Nine 12.7 mm balls run on a 65 mm circle between two bearing rings, and something has to keep them evenly apart. It will be two identical halves, laid in from either side once the balls are spaced and joined back to back in the plane of the balls. Design that half.

It turns between an inner ring of 57 mm diameter and an outer ring whose bore is 73.2, and should touch neither. Seals close the space 8 mm either side of the ball plane, and dip to 7.2 at radius 29.2. The balls must turn freely in it. At 400 rpm of the shaft it goes round at about 160 rpm, in grease, up to 80 °C, and carries only the small pushes between balls. We need 100,000 halves a year, as cheap as they come.

With such light loads, 1 mm DC01 strip is enough, and presses make it quickly: a ring is blanked, its nine pockets are pressed, and it is trimmed and pierced.

Each pocket is a dome of 6.5 mm inside radius, which gives the ball 0.15 all round. The tops reach 7.5 from the ball plane, 0.5 short of the seals. The band is 7 wide on the ball circle, so it clears the inner ring by 0.5 and the outer by 0.6.

Between pockets the strip stays flat and meets the other half there. A 1.7 mm hole in each flat takes a 1.6 mm rivet. The bends have a 2 mm radius and end 2.3 mm from the hole's centre, so a rivet head of 1.4 radius sits wholly on the flat.

The part in OpenSCAD (millimetres):

```openscad
// Cage half.

$fn = 96;

ball_d = 12.7;
ball_count = 9;
pitch_r = 32.5;
cage_t = 1;
cage_w = 7;
cage_bend = 2;
pocket_play = 0.15;
rivet_hole = 1.7;
ball_step = 360 / ball_count;
eps = 0.01;

// Points of an arc about c, from angle a0 to a1 in n steps, starting at step first
function arc(c, r, a0, a1, n, first = 0) =
    [for (i = [first:n]) let (a = a0 + (a1 - a0) * i / n) c + r * [cos(a), sin(a)]];

// A dome over one ball, with a bend that runs out into the plate
module dome(lift) {
    dome_r = ball_d / 2 + pocket_play + lift;
    bend_r = cage_bend + cage_t - lift;
    bend_z = lift + bend_r;
    bend_x = sqrt(pow(dome_r + bend_r, 2) - pow(bend_z, 2));
    bend_a = asin(bend_z / (dome_r + bend_r));

    rotate_extrude()
        polygon(concat(
            [[0, lift - 1], [bend_x, lift - 1]],
            arc([bend_x, bend_z], bend_r, -90, bend_a - 180, 12),
            arc([0, 0], dome_r, bend_a, 90, 20, first = 1)
        ));
}

// The solid under one face of a cage half (lift 0: inside, cage_t: outside): a plate with a dome over each ball.
module waves(lift, outer_r) {
    translate([0, 0, lift - ball_d])
        cylinder(r = outer_r, h = ball_d);
    for (i = [0:ball_count - 1])
        rotate([0, 0, i * ball_step])
            translate([pitch_r, 0, 0])
                dome(lift);
}

module ring() {
    difference() {
        circle(pitch_r + cage_w / 2, $fn = 180);
        circle(pitch_r - cage_w / 2, $fn = 180);
        for (i = [0:ball_count - 1])
            rotate((i + 0.5) * ball_step)
                translate([pitch_r, 0])
                    circle(rivet_hole / 2);
    }
}

module cage() {
    difference() {
        intersection() {
            translate([0, 0, -eps])
                linear_extrude(ball_d + eps)
                    ring();
            waves(cage_t, pitch_r + ball_d);
        }
        waves(0, pitch_r + ball_d);
    }
}

cage();
```
